- Two of these carry the deck under a swivelling X-ray cradle, one on each side; 80 a year.
- Datum: the rear face of the front post. The rear post's front face is 171 mm behind it.
- Both posts are upright 30 × 30 mm steel tubes with 2 mm walls, and end at the same height.
- A 6 mm steel deck lies on the post tops and needs support between them as well.
- Worst load: 3.7 kN downward on the deck, shared by both sides and acting near mid-length.
- Below the deck, motors and cables need the space between the two sides.
- Dusty halls.

The deck needs a support that is level with the post tops and doesn't reach inward. A straight tube between the posts gives that, cut square to 171 mm.

Each side takes half of 3.7 kN. As a simple beam that is 1.85 kN × 171 / 4 = 79 N m, about 44 MPa in a 30 × 30 × 2 mm tube. Strength would allow less. The full 30 mm width makes it flush with the posts on both faces, though, and gives the deck a broad flat to be welded to.

S355 tube matches the posts, so one weld setting serves the joint. The piece has no holes or mitres; two saw cuts finish it.

The part in FreeCAD (millimetres):

```python
"""Cage rail."""

import FreeCAD as App
import Part
from FreeCAD import Vector


def rounded_bar(wide, deep, corner, length):
    """A bar along x from the origin, centred on the axis, with its long edges rounded."""
    bar = Part.makeBox(length, wide, deep, Vector(0, -wide / 2, -deep / 2))
    long_edges = [e for e in bar.Edges if e.BoundBox.XLength > length / 2]
    return bar.makeFillet(corner, long_edges)


TUBE = (30, 30, 2, 4)  # wide, deep, wall, corner
wide, deep, wall, corner = TUBE
HALF_TUBE = wide / 2
CAGE_FRONT = 128
CAGE_REAR = 329
length = (CAGE_REAR - HALF_TUBE) - (CAGE_FRONT + HALF_TUBE)

outside = rounded_bar(wide, deep, corner, length)
inside = rounded_bar(wide - 2 * wall, deep - 2 * wall, corner - wall, length)

result = outside.cut(inside)
Part.show(result)
```
